At two joints of each cross in a scissor lift, a single axle runs across the full width and joins the left and right links. The links turn on it in bronze bushes of 8.05 mm bore, and the outermost link faces lie 97.5 mm either side of the middle. At one of the joints the axle also carries rollers, which bear on tracks 77.5 mm from the middle with 75 N each; the load passes to links centred as far out as 95 mm. At the other it passes through a tube of 10 mm bore. The links must not wander off its ends, and it has to come out again for service. The lift moves slowly, indoors and without regular oiling. Twenty are used a year.

With the bushes given, the rod is 7.96 mm in diameter, which leaves 0.09 mm for turning. Stainless 303 turns to the smooth finish that a dry bronze bush wants, and it does not rust.

The roller load acts up to 17.5 mm from the link, so it bends the rod with 75 × 17.5 = 1,310 N mm. Over a section modulus of 49.5 mm³ that is 26 MPa.

Each end has a groove 7 mm in diameter and 0.95 mm wide for a standard snap-on clip, starting 97.6 mm from the middle. That is just outside the last link, where the rod carries no bending, so the notch costs no strength. The clips come off with a screwdriver. The rod is 201 mm long, with chamfered ends to enter the bushes.

CAD program (FreeCAD, mm):

```python
"""Tie rod."""

import FreeCAD as App
import Part
from FreeCAD import Vector

TIE_D, CLIP_X, CLIP_GROOVE, TIE_END = 8, 97.6, 0.95, 100.5


def half_section(*corners):
    """The section (r, z) of a round piece."""
    points = [Vector(r, 0, z) for r, z in corners]
    return Part.Face(Part.makePolygon(points + points[:1]))


def clip_end():
    """The section of a lift pivot's end, with its groove for a DIN 6799 clip."""
    r = TIE_D / 2 - 0.02
    return [(r, CLIP_X), (3.5, CLIP_X), (3.5, CLIP_X + CLIP_GROOVE), (r, CLIP_X + CLIP_GROOVE), (r, TIE_END - 0.5), (r - 0.5, TIE_END), (0, TIE_END)]


def make_tie_rod():
    half = clip_end()
    section = half_section(*[(a, -z) for a, z in reversed(half)], *half)
    return section.revolve(Vector(0, 0, 0), Vector(0, 0, 1), 360)


result = make_tie_rod()
Part.show(result)
```
